We need the front cap of a wall-mounted blind drive. It carries the keys and indicator windows and must come off for repair. Measure x from the middle, y down from the top end and z forward from the back, in mm.

The housing's rim is 161 x 42 with corners of 7, at z 39. A tongue on it is 0.95 thick and 1.5 high, 1.05 inside the outline. The housing offers ledges to hold by. Their undersides are at z 31, they are 2.6 high at the wall, and they stand 3.4 inside the outline. The ribs that carry them stand up to 2.85 inside it. Two are 6 long, at the sides, y 127.5. Two are at the top end, at x ±3.8 to ±7.2. Openings in the housing's back, the top one under its rear cover, let a thin blade reach the ledges.

Three keys, 10 x 9, stand at x -12, 0 and 12, y 107, with tops at z 46.2. Their corners have a radius of 1, but the row's two lower outer corners have 3.5. Their common strip lies at z 42.2 to 43.2, with 2.1 holes at (±6, 127.5). Three windows, 8 x 2.6 with round ends, stand at the same x as the keys, y 100. Their flanges are 1.2 thick, with 1.8 holes at y 96.

Yearly: 50,000.

A visible cap with many openings, at 50,000 a year, is a job for moulded ABS. Its front is at z 46, so the keys stand 0.2 mm proud, with 0.2 mm of play round each. The wall is 2 mm, and a groove inside the rim takes the housing's tongue.

No screw shows. Three loop hooks reach down from the front wall, one at each side and one at the top end, and their bars snap under the ledges. Each holds by 0.5 mm. A leg 1.3 mm thick at its root that bends over 13 mm strains by 1.5 × 1.3 × 0.5/13² = 0.6%, which ABS stands. For repair, a thin blade through the openings in the housing's back presses each bar 0.5 mm inward, off its ledge. Small slides in the mould make the hooks' eyes. A gap of 0.7 mm parts each hook from the wall beside it, up to the front wall at z 44. A hook solid with that wall from z 40.6 up would put 4.1 mm of plastic where the wall should be 2 mm, and would be likely to leave a sink mark on the visible side. Its leg would also bend over only about 10 mm and strain by 1.0%.

Studs of 2 mm hold the key strip and studs of 1.6 mm the windows. Their ends are formed over with heat, which saves five screws. A 0.2 mm chamfer turns the seam into a fine, even line.

The model, in FreeCAD:

```python
"""Front panel."""

import math
import FreeCAD as App
import Part
from FreeCAD import Vector

SIDES = (-1, 1)
DRAFT, RIB_DRAFT = 1, 0.5
PLAY, ROOT = 0.2, 0.5  # between mouldings that move; radius of inside corners
LENGTH, WIDTH, DEPTH, CORNER = 161, 42, 46, 7
SEAM = 39  # where shell and front panel meet
WALL = 2
TONGUE, TONGUE_HIGH = 0.95, 1.5  # the step that locates the panel
EDGE, BEVEL = 0.8, (1.8, 0.8)  # the front's rim: wide and deep
SEAM_BEVEL = 0.2
WINDOW_HALF = 7.2
LEDGE_NECK = 2.85
LEDGE_Z = 31
LEDGE_HIGH = 2.6
HOOK_Y = 127.5
SIDE_LEDGE_HALF = 3
HOOK_THICK, HOOK_LEG, HOOK_BAR = 1.1, 2.2, 2.2
KEY_PITCH = 12
KEY_Y = 107
KEY_W = 10
KEY_L = 9
KEY_CORNER, KEY_OUTER_CORNER = 1, 3.5
KEY_XS = (KEY_PITCH, 0, -KEY_PITCH)  # up, stop, down
LED_Y, LED_W, LED_L = 100, 8, 2.6
KEY_BASE = 42.2
ARM_T = 1
ARM_ROOT = 124.5
BAR_W = 6
STAKE_D, STAKE_HEAD, STAKE_HIGH, STAKE_X = 2, 3.2, 0.8, 6
GUIDE_FLANGE = (10.4, 1.2)
STUD_FROM = 4
STUD_D = 1.6
STUD_HEAD = 2.6
UP = Vector(0, 0, 1)


def prism(wire, way):
    return Part.Face(wire).extrude(way)


def rounded(x, y, z, radii):
    """A level rectangle over the spans x and y; its radii run anticlockwise from the +x +y corner, 0 for a sharp one."""
    corners = []
    for i, (sx, sy) in enumerate(((1, 1), (-1, 1), (-1, -1), (1, -1))):
        r = radii[i]
        centre = Vector((x[1] if sx > 0 else x[0]) - sx * r, (y[1] if sy > 0 else y[0]) - sy * r, z)
        if r:
            arc = Part.makeCircle(r, centre, UP, 90 * i, 90 * (i + 1))
            corners.append(([arc], arc.Vertexes[0].Point, arc.Vertexes[-1].Point))
        else:
            corners.append(([], centre, centre))
    edges = []
    for i, (arcs, start, end) in enumerate(corners):
        edges += arcs + [Part.makeLine(end, corners[(i + 1) % 4][1])]
    return Part.Wire(edges)


def posts(places, d, z):
    """Bosses or pins of diameter d from z[0] to z[1]."""
    return [Part.makeCylinder(d / 2, abs(z[1] - z[0]), Vector(x, y, min(z))) for x, y in places]


def level_edges(shape, z):
    return [e for e in shape.Edges if all(abs(v.Z - z) < 0.001 for v in e.Vertexes)]


def across(half, middle=0):
    return middle - half, middle + half


def lean(height, draft=DRAFT):
    return height * math.tan(math.radians(draft))


def body_outline(inset, z):
    return rounded(across(WIDTH / 2 - inset), across(LENGTH / 2 - inset, LENGTH / 2), z, [CORNER - inset] * 4)


STAKES = [(s * STAKE_X, ARM_ROOT + BAR_W / 2) for s in SIDES]
HOOK_FACE = LEDGE_NECK + 0.05
HOOK_EYE = (LEDGE_Z - 0.05, LEDGE_Z + LEDGE_HIGH)


def key_outlines(grow, z):
    """The three keys; the row's two lower corners are rounder than the rest, and the outer keys' other corners are sharp."""
    outer, other = KEY_OUTER_CORNER + grow, max(KEY_CORNER + grow, ROOT)
    outlines = []
    for x in KEY_XS:
        if x == max(KEY_XS):
            radii = [outer, 0, 0, 0]
        elif x == min(KEY_XS):
            radii = [0, outer, 0, 0]
        else:
            radii = [other] * 4
        outlines.append(rounded(across(KEY_W / 2 + grow, x), across(KEY_L / 2 + grow, KEY_Y), z, radii))
    return outlines


def slot(x, y, z, width, height):
    """A level slot along x, with round ends."""
    r = height / 2
    half = width / 2 - r
    return Part.Wire([
        Part.makeLine(Vector(x - half, y - r, z), Vector(x + half, y - r, z)),
        Part.makeCircle(r, Vector(x + half, y, z), UP, -90, 90),
        Part.makeLine(Vector(x + half, y + r, z), Vector(x - half, y + r, z)),
        Part.makeCircle(r, Vector(x - half, y, z), UP, 90, 270),
    ])


staked = True

inside = DEPTH - WALL
tip = HOOK_EYE[0] - HOOK_BAR

rim = DEPTH - BEVEL[1]
panel = Part.makeLoft([
    body_outline(SEAM_BEVEL, SEAM),  # the seam shows as a fine line
    body_outline(lean(SEAM_BEVEL), SEAM + SEAM_BEVEL),
    body_outline(lean(rim - SEAM), rim),
    body_outline(lean(DEPTH - SEAM) + BEVEL[0], DEPTH),
], True, True)
panel = panel.makeFillet(EDGE, level_edges(panel, rim))

hollow = Part.makeLoft([body_outline(WALL, SEAM), body_outline(WALL + lean(inside - SEAM), inside)], True, True)
hollow = hollow.makeFillet(ROOT, level_edges(hollow, inside))
panel = panel.cut(hollow)
panel = panel.cut(prism(body_outline(WALL - TONGUE - 0.05, SEAM), UP * (TONGUE_HIGH + 0.1)))

openings = key_outlines(PLAY, inside) + [slot(x, LED_Y, inside, LED_W, LED_L) for x in KEY_XS]
for outline in openings:
    panel = panel.cut(prism(outline, UP * WALL))

# three loop hooks, each with a lead-in on its bar; a gap of 0.7 parts them from the side wall, so that no thick spot sinks
back = HOOK_FACE + HOOK_THICK
hook = [(back + lean(inside - tip, RIB_DRAFT), inside), (back, tip), (back - 0.5, tip), (HOOK_FACE, tip + 1.2), (HOOK_FACE - 0.1, inside)]


def loop_hook(ledge_half):
    """A hook for a wall along the x axis, centred on x = 0."""
    eye = ledge_half + PLAY
    half = eye + HOOK_LEG + PLAY
    narrow = half - lean(inside - tip, RIB_DRAFT)
    points = [Vector(-half, y, z) for y, z in hook]
    bar = prism(Part.makePolygon(points + points[:1]), Vector(2 * half, 0, 0))
    points = [Vector(x, 0, z) for x, z in ((-half, inside), (half, inside), (narrow, tip), (-narrow, tip))]
    bar = bar.common(prism(Part.makePolygon(points + points[:1]), Vector(0, CORNER, 0)))
    return bar.cut(Part.makeBox(2 * eye, CORNER, HOOK_EYE[1] - HOOK_EYE[0], Vector(-eye, 0, HOOK_EYE[0])))


additions = [loop_hook(WINDOW_HALF)]
for s in SIDES:
    side_hook = loop_hook(SIDE_LEDGE_HALF).rotated(Vector(0, 0, 0), UP, s * 90)
    additions.append(side_hook.translated(Vector(s * WIDTH / 2, HOOK_Y, 0)))

# seats and studs for the key strip and the windows
additions += posts(STAKES, STAKE_HEAD + 1, (inside, KEY_BASE + ARM_T))
for places, d, head, z in ((STAKES, STAKE_D, STAKE_HEAD, KEY_BASE), ([(x, LED_Y - STUD_FROM) for x in KEY_XS], STUD_D, STUD_HEAD, inside - GUIDE_FLANGE[1])):
    if staked:
        additions += posts(places, d, (inside, z))
        additions += posts(places, head, (z, z - STAKE_HIGH))
    else:
        additions += posts(places, d, (inside, z - STAKE_HIGH * (head / d) ** 2))

result = panel.fuse(additions).removeSplitter()
Part.show(result)
```
